Job: the stator iron of a 93 W, four-pole, 60 Hz motor with two windings of equal size, each filling half the slots.

Inside it turns a rotor 54.4 mm across and 60 mm long; the air gap is to be 0.3 mm. Outside is an aluminium frame with a 95 mm bore. The frame is heated to go on, and a step down to 94 mm stops one end of the core. The frame loosens as it warms in service, so a 3 mm pin comes in radially at mid-length and reaches to 44 mm from the axis.

Each slot needs about 50 mm² for wire, besides a 0.25 mm lining, and wires are drawn in from the bore. Peak flux density in the gap is 0.7 T; keep the iron under 1.6 T. Torque on the core is below 1 N m. Quantity: 6,000 a year.

With four poles and two equal windings, 24 slots give each winding three slots per pole. The core is a 60 mm stack of M400-50A sheets, 0.5 mm thick, stamped and interlocked.

The bore is 55 mm for the 0.3 mm gap. At the bore one slot pitch is 7.2 mm, and its flux must pass one tooth. Parallel teeth 3.4 mm wide see 0.7 × 7.2 / 3.4 = 1.5 T along their length. Behind the slots 6.9 mm of iron remains. It carries half a pole's flux, at about 1.4 T.

The slots are round at the bottom, so the lining lies against them without a sharp fold. Their mouths are 2 mm wide, enough for wires to enter.

Outside, the core measures 95.1 mm, a shrink of 0.1 mm in the frame. The pin hole is drilled over a tooth, where the iron is deepest, and ends 43.5 mm from the axis, just past the pin.

The model, in CadQuery:

```python
"""Stator core."""

from math import cos, radians, tan
import cadquery as cq

SHRINK_FIT = 0.1
FLATS = 108
STATOR_D = 95
STACK = 60
STATOR_BORE = 55
STATOR_PIN = (3, 10)  # holds the core when the hot frame eases its grip
SLOTS, SLOT_IN, SLOT_ROUND, TOOTH, SLOT_MOUTH = 24, 28.5, 37, 3.4, 2


def slope(angle):
    return tan(radians(angle))


STATOR_TURN = 180 / SLOTS  # a tooth lies under the pin


def slot_half(x):
    return x * slope(180 / SLOTS) - TOOTH / 2 / cos(radians(180 / SLOTS))


def slot(start=SLOT_IN, end=SLOT_ROUND):
    """A stator slot on +x, between parallel-sided teeth: square at start, round beyond end."""
    return (
        cq.Workplane("XY")
        .moveTo(end, slot_half(end))
        .lineTo(start, slot_half(start))
        .lineTo(start, -slot_half(start))
        .lineTo(end, -slot_half(end))
        .tangentArcPoint((end, slot_half(end)), relative=False)
        .close()
        .extrude(STACK / 2, both=True)
    )


def stator_stack():
    mouth = cq.Workplane("XY").box(4, SLOT_MOUTH, STACK).translate((STATOR_BORE / 2, 0, 0))
    opening = slot().union(mouth).val()
    openings = (
        cq.Workplane("XY")
        .polarArray(0, 0, 360, SLOTS)
        .eachpoint(lambda loc: opening.moved(loc))
    )
    return (
        cq.Workplane("XY")
        .circle((STATOR_D + SHRINK_FIT) / 2)
        .circle(STATOR_BORE / 2)
        .extrude(STACK / 2, both=True)
        .cut(openings)
    )


pin_hole = (
    cq.Workplane("XZ", origin=(0, -FLATS / 2, 0))
    .circle(STATOR_PIN[0] / 2)
    .extrude(-(STATOR_PIN[1] + 0.5))
    .rotate((0, 0, 0), (0, 0, 1), -STATOR_TURN)
)

result = stator_stack().cut(pin_hole)
```
